An electrical cabinet full of servo drives needs its two long sides closed, with cooling air let through. 120 panels a year, for an indoor laboratory.

Heights are from the top of the cabinet's base plate; lengths are from mid-length.
- The cabinet is 660 mm long. The floor lies 5 mm below the datum.
- Six M4 nuts in the end walls' lips: ±314 mm along, at heights 45, 124 and 203 mm. The lips reach 26 mm in from each end.
- The lid's underside is at 248 mm, with a 2 mm inner bend radius. Its lip hangs outside the panel from 228 mm up, 2.3 mm clear of the end walls' lips.
- A welded wire mesh, 576 × 204 mm, goes on the inside, centred at height 114 mm.
- An earth wire arrives inside at mid-length, 230 mm up.
- The panel carries no load but the mesh.

The lid's lip leaves 2.3 mm, so the panel is a flat 2 mm steel sheet, laser cut with no bends. Steel also lets the mesh be welded on before coating.

It is 660 mm long and runs from 4 mm below the datum to 246 mm. That covers the edge of the base plate, keeps 1 mm off the floor and stops short of the lid's bend radius.

The window is 556 × 180 mm with 6 mm corners. The mesh laps it by 10 mm at the ends and 12 mm above and below, enough for spot welds. At each end 52 mm of sheet remains, so the window stays clear of the 26 mm lips.

Six 4.5 mm holes take the M4 screws. A 4 mm hole at height 230 mm takes a pressed-in earth stud; it sits in the strip above the window.

The model, in CadQuery:

```python
"""Side panel. x along the cabinet from its middle, y up."""

import cadquery as cq

CABINET_BACK = -335
CABINET_FRONT = 325
CABINET_H = 248
CHASSIS_T = 5
SHEET_T = 2
SHEET_BEND = 2
LIP_SCREW = 16
WINDOW_L = 556
WINDOW_H = 180
WINDOW_Z = 114
SIDE_SCREW_Z = (45, 124, 203)
PANEL_STUDS = {"Plug panel": (-150, 212), "Fan panel": (0, 212), "Side panel": (0, 230), "Cabinet lid": (270, -100), "Lid strip": (270, -185)}
CLEAR = {3: 3.4, 4: 4.5, 5: 5.5, 6: 6.6, 8: 9, 10: 11, 12: 13.5, 24: 24.5}

CABINET_L, CABINET_R = CABINET_FRONT - CABINET_BACK, (CABINET_FRONT + CABINET_BACK) / 2
SIDE_SCREWS = [(r, z) for r in (CABINET_BACK + LIP_SCREW, CABINET_FRONT - LIP_SCREW) for z in SIDE_SCREW_Z]
SIDE_PANEL_Z = (1 - CHASSIS_T, CABINET_H - SHEET_BEND)

low, high = SIDE_PANEL_Z
window = (
    cq.Workplane("XY")
    .center(0, WINDOW_Z)
    .rect(WINDOW_L, WINDOW_H)
    .extrude(SHEET_T)
    .edges("|Z")
    .fillet(6)
)
panel = (
    cq.Workplane("XY")
    .center(0, (low + high) / 2)
    .rect(CABINET_L, high - low)
    .extrude(SHEET_T)
    .cut(window)
    .faces(">Z")
    .workplane(origin=(0, 0, 0))
    .pushPoints([(r - CABINET_R, z) for r, z in SIDE_SCREWS])
    .hole(CLEAR[4])
    .pushPoints([PANEL_STUDS["Side panel"]])
    .hole(4)
)

result = panel
```
